- One coil round one tooth of a twelve-tooth motor stator. A phase carries 11 A rms through two parallel paths of two coils.
- Each turn picks up 0.12 V peak per 1,000 rpm; the coil must give at least 2.95 V.
- Resistance at 20 °C: no more than 0.11 Ω.
- Tooth: 3.8 wide with 0.25 film on each flank, 49 long, with a 1.6 bridge over each end.
- Along the tooth, the slot runs from radius 16.2 to 25.4 from the motor's axis. The 0.25 film covers its shoe and floor too, so the wire may lie between 16.45 and 25.15. Neighbouring teeth are 30° apart, and a lane 1.7 wide must stay clear down the middle of each slot.
- Height over each stack end: 5.3 at most.
- Both ends go through a 1.6 board that lies 5.3 above the rear of the stack.
- Potted; 240,000 a year.

The voltage sets the turns: 25 × 0.12 = 3.0 V, while 24 give 2.88 and fall short. Resistance sets the wire. About 3 m of 0.8 mm copper has 0.0172 × 3/0.503 = 0.10 Ω. At 5.5 A it carries 11 A/mm², which relies on the potting to take the heat away.

The slot narrows toward the axis, so the layers get shorter as they stack up: 10, 8, 6 and 1 turns. Ten turns at 0.87 pitch take all of the 8.7 mm between the films; at 0.855 over the enamel, the thickest wire still has 0.15 to spare. Each later layer lies mostly in the grooves of the one below. That keeps the 1.7 lane open.

Four layers over the 1.6 bridge come to 5.1, under the 5.3 limit. The wire is soft enamelled copper, laid with 1.2 bends at the corners. It steps along the tooth as it crosses the ends. Both tails stand 0.7 out of the board for soldering.

The part in build123d (millimetres):

```python
"""Coil."""

import math
from build123d import *

SHEET_T = 0.5
SHEETS = 98
STACK_L = SHEETS * SHEET_T
TOOTH_W = 3.8
SHOE_BACK = 16.2
SLOT_FLOOR = 25.4
FILM_T = 0.25
INSULATOR_T = 1.6
GUIDE_H = 5.3
WIRE_D, WIRE_PITCH, WIRE_BEND_R = 0.8, 0.87, 1.2  # IEC 60317 grade 1: 0.855 at most over the enamel
LAYERS = [(10, 1, 0, 0), (8, -1, 8.5, 7.5), (6, 1, 4, 4), (1, -1, 8.5, 8.5)]  # turns, their step, and the first one's place on each flank, in pitches
FIRST_TURN_R = (SHOE_BACK + SLOT_FLOOR - (LAYERS[0][0] - 1) * WIRE_PITCH) / 2
BOARD_T = 1.6
TAIL = 0.7


def polar(radius, degrees):
    return radius * math.cos(math.radians(degrees)), radius * math.sin(math.radians(degrees))


def coil_corners():
    """The corners of the wire round one tooth, both ends to the rear. Along the flanks each layer lies mostly in the grooves of the last."""
    corners = []
    for layer, (turns, step, forward, back) in enumerate(LAYERS):
        side = TOOTH_W / 2 + FILM_T + WIRE_PITCH / 2 + layer * polar(WIRE_PITCH, 30)[0]
        over = INSULATOR_T + (layer + 0.5) * WIRE_PITCH
        for k in range(turns):
            x, x_back = (FIRST_TURN_R + (place + k * step) * WIRE_PITCH for place in (forward, back))
            corners[-1:] = [(*corner[:2], STACK_L + over) for corner in corners[-1:]]  # the wire climbs a layer as it crosses the rear
            corners += [(x, side, STACK_L + over), (x, side, -over), (x_back, -side, -over), (x_back, -side, STACK_L + over)]
    tip = STACK_L + GUIDE_H + BOARD_T + TAIL
    return [(*corners[0][:2], tip), *corners[1:-1], (*corners[-1][:2], tip)]


with BuildPart() as coil:
    with BuildLine() as wire:
        FilletPolyline(*coil_corners(), radius=WIRE_BEND_R)
    with BuildSketch(Plane(coil_corners()[0])):
        Circle(WIRE_D / 2)
    sweep(path=wire.wire())

result = coil.part
```
